In each joint drive of a powered suit, this piece holds the motor in line with a strain-wave gear and closes the grease room. Heights count outward from the gear ring's outer face. The ring is 85 mm across and stands 6 mm proud of a case with a 92 mm rim; twelve M4 screws on a 75 mm circle must clamp it against 176 N m. The gear's flexing cup, 63 across, ends level with the ring's outer face, and its input hub, 25.1 across, rises to 5.2. The motor's face lies at 12.2: body 40 across, spigot 26 × 2, four M3 threads on a 32 mm circle, and an 18 mm journal to be sealed. A tubular motor cover, 47.2 bore and 50 outside, starts at that face and needs holding by two M2.5 screws, opposite each other and 3.6 above it. Forty are needed a year.

Gear ring and motor must share one axis, so the shape is turned, with the 85 mm seat and the 26 mm motor bore both reached from the gear side in one chucking. 7075-T6 keeps it light. A 4.5 mm flange clamps the ring; at 176 N m each screw's share is 176 / 0.0375 / 12 = 390 N. The skirt reaches 5.8 mm down over the ring and stops 0.2 short of the case, so the ring is clamped first. A groove inside its edge takes an O-ring.

The motor's floor is 6 mm thick: 2 for the spigot and 4 for an 18 × 26 × 4 shaft seal in the same bore. That leaves 1 mm over the input hub. A pocket 40 mm across lets the M3 heads lie beside the hub, and a recess 66 across and 1.5 deep clears the flexing cup. The M3 and M4 holes lead out of the grease room, so their screws are sealed under their heads. Outside, a 7 mm collar guides the cover, and two cross holes take its M2.5 screws.

The model, in CadQuery:

```python
"""Motor adapter 25. z runs outward from the drive's output face; the gear ring's outer face lies at z = 57.3."""

import cadquery as cq

CLEAR = {2.5: 2.9, 3: 3.4, 4: 4.5, 5: 5.5, 6: 6.6, 8: 9}
LEAD = 0.5
BEARING_Z = 9
SPLINE_SCREWS = 12
MOTOR_D = 40
MOTOR_SPIGOT = 26
MOTOR_PCD = 32
COLLAR_H = 7
SLEEVE_SCREW_Z = 3.6
SLEEVE_D = 50
SLEEVE_BORE = 47.2
SLEEVE_SCREW = 2.5

spline_d, spline_w, spline_pcd = 85, 10, 75
gear_l, gear_screw, hub_rise = 37, 4, 5.2
bearing_w, case_bore, rim = 13, 66, 92

shoulder_z = BEARING_Z + bearing_w
cup_z = shoulder_z + 3.5
spline_z = cup_z + gear_l - spline_w - hub_rise
spline_top = spline_z + spline_w
rim_z = spline_z + 4
motor_z = spline_top + hub_rise + 7
flange_top = spline_top + 4.5


def chamfered(profile):
    """Corners (r, z); a third number is a chamfer on that corner."""
    points = []
    for k, corner in enumerate(profile):
        here = cq.Vector(*corner[:2])
        beside = [cq.Vector(*profile[(k + way) % len(profile)][:2]) for way in (-1, 1)]
        points += [here + (other - here).normalized() * corner[2] for other in beside] if len(corner) > 2 else [here]
    return [(p.x, p.y) for p in points]


skirt, collar, seal = rim_z + 0.2, (SLEEVE_BORE - 0.1) / 2, motor_z - 6
groove = spline_d / 2 + 2.1  # for the O-ring
motor_adapter_profile = [
    (groove, skirt),
    (rim / 2, skirt),
    (rim / 2, flange_top, LEAD),
    (SLEEVE_D / 2, flange_top),
    (SLEEVE_D / 2, motor_z),
    (collar, motor_z),
    (collar, motor_z + COLLAR_H, LEAD),
    (MOTOR_D / 2 + 0.15, motor_z + COLLAR_H, LEAD),
    (MOTOR_D / 2 + 0.15, motor_z),
    (MOTOR_SPIGOT / 2, motor_z, 0.3),
    (MOTOR_SPIGOT / 2, seal, 0.3),
    (MOTOR_D / 2, seal),
    (MOTOR_D / 2, spline_top + 1.5),
    (case_bore / 2, spline_top + 1.5),
    (case_bore / 2, spline_top),
    (spline_d / 2, spline_top),
    (spline_d / 2, skirt + 1, 0.3),
    (groove, skirt + 1),
]

adapter = (
    cq.Workplane("XZ")
    .polyline(chamfered(motor_adapter_profile))
    .close()
    .revolve(360, (0, 0), (0, 1))
    .copyWorkplane(cq.Workplane("XY", origin=(0, 0, flange_top)))
    .polarArray(spline_pcd / 2, 0, 360, SPLINE_SCREWS)
    .hole(CLEAR[gear_screw], flange_top - spline_top)
    .copyWorkplane(cq.Workplane("XY", origin=(0, 0, motor_z)))
    .polarArray(MOTOR_PCD / 2, 45, 360, 4)
    .hole(CLEAR[3], 6)
    .copyWorkplane(cq.Workplane("XZ", origin=(0, -SLEEVE_D / 2, 0)))
    .pushPoints([(0, motor_z + SLEEVE_SCREW_Z)])
    .hole(SLEEVE_SCREW, SLEEVE_D)
)

result = adapter
```
